- One layer of a four-pole motor's stator core, 188 mm long in all. The edges of the layers form the motor's outer wall.
- Datum: motor axis.
- Outline: 196 mm square with 17 mm corner chamfers, less 0.3 mm of filler all round. Weld seams along the stack must stay below that filler.
- Rotor: 115.2 mm across; peak field in the gap 0.85 T.
- Winding: 36 equal bundles of 60 wires, 1.0 mm each, in 0.3 mm liners. Wires go in from the bore.
- Eight M6 bolts pass at (±54.5, ±90) and (±90, ±54.5).
- Cooling air: at least 4,000 mm² in the corners, outside radius 90 and within 93 of the axis in x and y.
- The strip is slightly thicker at one edge, and the stack must still come out square.
- 1,880,000 a year.

Nearly two million a year calls for a progressive die and 0.5 mm M400-50A strip. The bore is 116 mm, 0.4 mm off the rotor.

The 36 slots widen outwards so that the teeth keep parallel sides 5.2 mm wide. One slot pitch at the bore is 10.1 mm, so the teeth run at 0.85 x 10.1/5.2, about 1.7 T, all along. The slot bottoms are round, and their mouths of 2.8 mm let the wires in.

Six slots and four holes in each corner give 4,300 mm² for air. They leave 13 mm of iron behind the winding slots. It carries 0.85 x 58/2/13, about 1.9 T, which is close to saturation and the price of the cooling.

Every feature repeats after a quarter turn, so blocks of sheets can be turned and the strip's wedge cancels out. Two grooves on each side, 1 mm deep, keep the weld seams under the filler.

The model, in FreeCAD:

```python
"""Stator sheet."""

import math

import FreeCAD as App
import Part
from FreeCAD import Vector

SQUARE = 196
HALF = SQUARE / 2
CLIP = 17  # chamfer on the four long edges
TIE = (54.5, 90)  # tie bolts, two at each corner
SHEET_T = 0.5
SEAM_AT, SEAM_W, SEAM_DEPTH = 24, 5, 1  # two weld seams along each side, in grooves under the filler
FILLER_T = 0.3  # filler and paint over the edges of the sheets
STATOR_R = 58
SLOTS, SLOT_MOUTH, SLOT_START = 36, 2.8, 59
SLOT_CENTRE, SLOT_R = 73.2, 3.8  # round bottom of a slot
AIR_SLOTS = ((3.75, 6, 93, 118), (11.25, 6, 92.5, 115.5), (18, 4.5, 90.5, 110))  # off the diagonal, width, centres of the ends along it
AIR_HOLES = ((25.8, 8, 90.5), (34.5, 7, 87))  # off the diagonal, diameter, along it
QUARTERS = (0, 90, 180, 270)
ORIGIN, AXIS = Vector(0, 0, 0), Vector(0, 0, 1)


def slope(degrees):
    return math.tan(math.radians(degrees))


def polar(r, degrees):
    return r * math.cos(math.radians(degrees)), r * math.sin(math.radians(degrees))


def turned(point, degrees):
    """The point, turned about z."""
    return App.Rotation(AXIS, degrees).multVec(Vector(point[0], point[1], 0))


def corners(x, y):
    return [(x, y), (-x, y), (-x, -y), (x, -y)]


TIES = corners(*TIE) + corners(*TIE[::-1])
SLOT_LEAN = 180 / SLOTS  # the teeth have parallel flanks
SHEET_HALF, SHEET_CLIP = HALF - FILLER_T, CLIP - FILLER_T * (2 - math.sqrt(2))
SEAM = [(0, -SEAM_W / 2), (SEAM_DEPTH, SEAM_DEPTH - SEAM_W / 2), (SEAM_DEPTH, SEAM_W / 2 - SEAM_DEPTH), (0, SEAM_W / 2)]
SHEET_SIDE = [
    *[(SHEET_HALF - deep, way * SEAM_AT + y) for way in (-1, 1) for deep, y in SEAM],
    (SHEET_HALF, SHEET_HALF - SHEET_CLIP),
    (SHEET_HALF - SHEET_CLIP, SHEET_HALF),
]
SHEET_OUTLINE = [turned(p, a) for a in QUARTERS for p in SHEET_SIDE]
TIE_HOLE = 6.6


def prism(wire):
    return Part.Face(wire).extrude(Vector(0, 0, SHEET_T))


def hole(x, y, d):
    return Part.makeCylinder(d / 2, SHEET_T, Vector(x, y, 0))


def slot_flank(r):
    """Half the width of a stator slot at that distance from the axis."""
    return SLOT_R / math.cos(math.radians(SLOT_LEAN)) - (SLOT_CENTRE - r) * slope(SLOT_LEAN)


def slot_shape(start):
    """A stator slot along x, with its mouth reaching into the bore."""
    x, y = polar(SLOT_R, 90 + SLOT_LEAN)
    flank, mouth = slot_flank(start), SLOT_MOUTH / 2
    top, bottom = Vector(SLOT_CENTRE + x, y, 0), Vector(SLOT_CENTRE + x, -y, 0)
    sides = Part.makePolygon([
        top,
        Vector(start, flank, 0),
        Vector(start, mouth, 0),
        Vector(start - 2, mouth, 0),
        Vector(start - 2, -mouth, 0),
        Vector(start, -mouth, 0),
        Vector(start, -flank, 0),
        bottom,
    ])
    arc = Part.Arc(bottom, Vector(SLOT_CENTRE + SLOT_R, 0, 0), top).toShape()
    return prism(Part.Wire(sides.Edges + [arc]))


def air_slot(off, width, start, end):
    r = width / 2
    a, b = Vector(start, off - r, 0), Vector(end, off - r, 0)
    c, d = Vector(end, off + r, 0), Vector(start, off + r, 0)
    return prism(Part.Wire([
        Part.LineSegment(a, b).toShape(),
        Part.Arc(b, Vector(end + r, off, 0), c).toShape(),
        Part.LineSegment(c, d).toShape(),
        Part.Arc(d, Vector(start - r, off, 0), a).toShape(),
    ]))


def air_ducts():
    corner = []
    for side in (1, -1):
        corner += [air_slot(side * off, width, start, end) for off, width, start, end in AIR_SLOTS]
        corner += [hole(along, side * off, d) for off, d, along in AIR_HOLES]
    return [duct.rotated(ORIGIN, AXIS, 45 + a) for a in QUARTERS for duct in corner]


def sheet_blank(bore_r, air):
    sheet = prism(Part.makePolygon(SHEET_OUTLINE + SHEET_OUTLINE[:1]))
    # the seam edge of the bore lies in a slot mouth
    bore = Part.makeCylinder(bore_r, SHEET_T).rotated(ORIGIN, AXIS, SLOT_LEAN)
    return sheet.cut([bore, *air, *[hole(x, y, TIE_HOLE) for x, y in TIES]])


blank, slot = sheet_blank(STATOR_R, air_ducts()), slot_shape(SLOT_START)
part = blank.cut([slot.rotated(ORIGIN, AXIS, SLOT_LEAN + i * 360 / SLOTS) for i in range(SLOTS)])

result = part.removeSplitter()
Part.show(result)
```
